Each of the two pushrods in a model submarine needs a fitting at both ends, which joins it to a flat link. That is 480 fittings a year, so keep the work on each one short.

Take the link's pivot as the datum. The link is 1.5 mm thick and 6 mm wide, and lies flat on the fitting. It swings on a shoulder screw with an M2 thread 5 mm long; the shoulder, 2.95 mm across, must seat squarely. The pushrod arrives at right angles to that screw. It is 2 mm thick with an M2 thread, and its tip normally stops 4 mm from the datum, with a little adjustment either way.

The force is up to 60 N, push and pull. Fixed parts come within 10.8 mm of the pivot on the rod's side: the tail cone's sloping skin does, at full rudder. Two of the four work under water.

Square brass bar already has the flat face that link and shoulder need, so the fitting is just a sawn length with two tapped holes. Brass taps easily and stands the water.

The bar is 5 mm square. That gives the pivot screw its full 5 mm of thread and leaves 1.5 mm of metal beside the pushrod's thread. The piece is 11 mm long. The pivot sits 2.5 mm from one end, and the other end reaches 8.5 mm towards the rod, inside the 10.8 mm allowed, with room for a lock nut 1.6 mm thick.

The pushrod's hole is tapped 5.3 mm deep. The rod normally fills 4.5 mm of it, so it can go in 0.8 mm further when the linkage is set. The hole stops 2.2 mm short of the pivot's thread, and the two screws never meet. The brass threads bear 60 N easily.

The part in build123d (millimetres):

```python
"""Rod end. The pivot is along z; the pushrod comes in from +x."""

from build123d import *

ROD_D = 2
ROD_TAP_DEPTH = 5.3
ROD_END = (5, 11, 2.5)  # square, length, pivot from the tip
LINK_THREAD = 2
FORWARD = Rot(0, 90, 0)

square, length, tip = ROD_END
with BuildPart() as end:
    with Locations((-tip, 0, 0)):
        Box(length, square, square, align=(Align.MIN, Align.CENTER, Align.CENTER))
    Cylinder(LINK_THREAD / 2, square, mode=Mode.SUBTRACT)
    with Locations(Pos(X=length - tip) * FORWARD):
        Hole(ROD_D / 2, ROD_TAP_DEPTH)

result = end.part
```
